- A loose hoop turns round a robot's base. This piece rides on it; a finger pushes it round until it crushes one of two buffers.
- Hoop: outside radius 189 mm, 25 mm high. Heights count from its edge nearest the base, radii from its axis.
- Buffer faces: radius 192 to 236, height −39 to −3.
- Finger: radius 208 to 228, from height 7 upward.
- To be cleared: a ledge of radius 188 below the hoop; webs under the buffers, up to height −46; rotating lugs of radius 204 from height 26.
- A gusset joins each side to the hoop, out to radius 204.
- Force: 28.5 kN, from either side.
- 40 a year.

Finger and buffer lie at different heights, so the cam is a lever: a foot for the buffer and a horn for the finger.

The foot spans radius 192 to 236 and reaches height −41, so it covers the whole buffer face. It clears the ledge by 4 mm and the webs by 5 mm. The horn rises to 33 mm at the finger's radius, which gives 26 mm of overlap and 4 mm of clearance to the lugs.

The foot bends most at the hoop's lower edge. The buffer's force acts 21 mm below it: 28,500×21/(44×20²/6) = 204 MPa. That is too close to yield for S235, so the plate is S355, 20 mm thick.

Its whole shape lies in one plane. It is cut by laser, welded to the hoop and blackened with it.

The model, in CadQuery:

```python
"""Stop cam. x counts outward from the hoop's outside, at radius 189; y is the height, and z runs through the plate."""

import cadquery as cq

CAM_T = 20
BAND_W = 25
CAM = [(0, 0), (3, 0), (3, -41), (47, -41), (47, 0), (39, 33), (19, 33), (19, BAND_W - 1), (0, BAND_W - 1)]

result = (
    cq.Workplane("XY")
    .polyline(CAM)
    .close()
    .extrude(CAM_T)
    .edges(cq.selectors.NearestToPointSelector((47, 0, CAM_T / 2)))
    .fillet(6)
    .edges("|Z and (<Y or >Y)")
    .fillet(3)
)
```
